Two clear doors and two hose-notch covers close the front of an acid cabinet. They need a common frame to shut against, behind the 10 mm polypropylene front wall.

From the midline and the ground, the wall's opening is 840 x 325 mm, centred at 1094.5 high, with corners of radius 30. Two notches of radius 100 hang below it, centred 258 left and right at 892.

Doors and covers are 10 mm thick and flush with the wall. They press on a one-piece foam gasket, 4 mm thick and 4.4 wide, which should be squeezed by about 1 mm. Catch cams turn 20 mm behind the wall's front face and reach as far as the opening's edge. Two door switches go on the frame's back at 1261 high, 90 left and right, each with two M3 screws 22 apart.

Spilt acid must be held up to 802 mm. Keep 820 x 305 mm clear. 60 a year.

The frame follows the opening and both notches as one closed ring, 20 mm wide. Half of that laps behind the wall for welding. The other half stands into the opening as a lip for the gasket and the cams, and leaves 820 x 305 mm clear. Under the notches the lip raises the sill from 792 to the 802 mm asked for.

At 10 mm thick, the frame's back lies just where the cams turn, 20 mm behind the front face.

The gasket sits in a groove 4 mm wide and 1.9 deep, which grips its 4.4 mm width without glue. The lip's face is set back 1 mm. The foam stands 2.1 mm above it, and a flush door leaves 1 mm, so the squeeze is 1.1 mm and the door never meets hard plastic.

Four tapped M3 holes for the switches lie 4 mm outside the opening's edge, clear of the groove. PP resists the acid and welds to the wall, and routing cuts the ring and both steps from one sheet.

The part in CadQuery (millimetres):

```python
"""Chamber stop frame.

The origin is the middle of the wall's opening, 1094.5 over the ground. +y is up,
and +z points out of the cabinet; z = 0 is the face that meets the wall's back.
"""

import cadquery as cq

SHEET = 10  # the frame's PP sheet
CUTTER_R = 5  # inside corners of routed sheet
LIP = 10
REBATE = 1
GASKET_GROOVE = 1.9
GASKET_EDGES = (-3, -7)
DOOR_Z, DOOR_W, DOOR_H, DOOR_R = 1094.5, 840, 325, 30
SWITCH_X = 90
NOTCH_X, NOTCH_Z, NOTCH_R = 258, 892, 100
SWITCH_OUT = 4
SWITCH_PITCH = 22
SWITCH_HOLE = 3


def opening(depth, grow=0):
    return (
        cq.Workplane("XY")
        .rect(DOOR_W + 2 * grow, DOOR_H + 2 * grow)
        .extrude(-depth)
        .edges("|Z")
        .fillet(DOOR_R + grow)
    )


def notched_opening(depth, grow=0):
    """The coupling chamber's opening with its two hose notches."""
    sill = -DOOR_H / 2 - grow
    r = NOTCH_R + grow
    notches = (
        cq.Workplane("XY")
        .pushPoints([(s * NOTCH_X, NOTCH_Z - DOOR_Z + NOTCH_R / 2) for s in (-1, 1)])
        .slot2D(NOTCH_R + 2 * r, 2 * r, 90)
        .extrude(-depth)
    )
    reach = DOOR_W / 2 - DOOR_R - 1
    corners = cq.selectors.BoxSelector((-reach, sill - 0.1, -depth), (reach, sill + 0.1, 0))
    return opening(depth, grow).union(notches).edges("|Z").edges(corners).fillet(CUTTER_R)


def gasket_band(depth):
    return notched_opening(depth, GASKET_EDGES[0]).cut(notched_opening(depth, GASKET_EDGES[1]))


def stop_frame():
    switch_holes = (
        cq.Workplane("XY")
        .pushPoints(
            [
                (side * SWITCH_X + s * SWITCH_PITCH / 2, DOOR_H / 2 + SWITCH_OUT)
                for side in (-1, 1)
                for s in (-1, 1)
            ]
        )
        .circle(SWITCH_HOLE / 2)
        .extrude(-SHEET)
    )
    return (
        notched_opening(SHEET, LIP)
        .cut(notched_opening(SHEET, -LIP))
        .cut(notched_opening(REBATE))
        .cut(gasket_band(REBATE + GASKET_GROOVE))
        .cut(switch_holes)
    )


result = stop_frame()
```
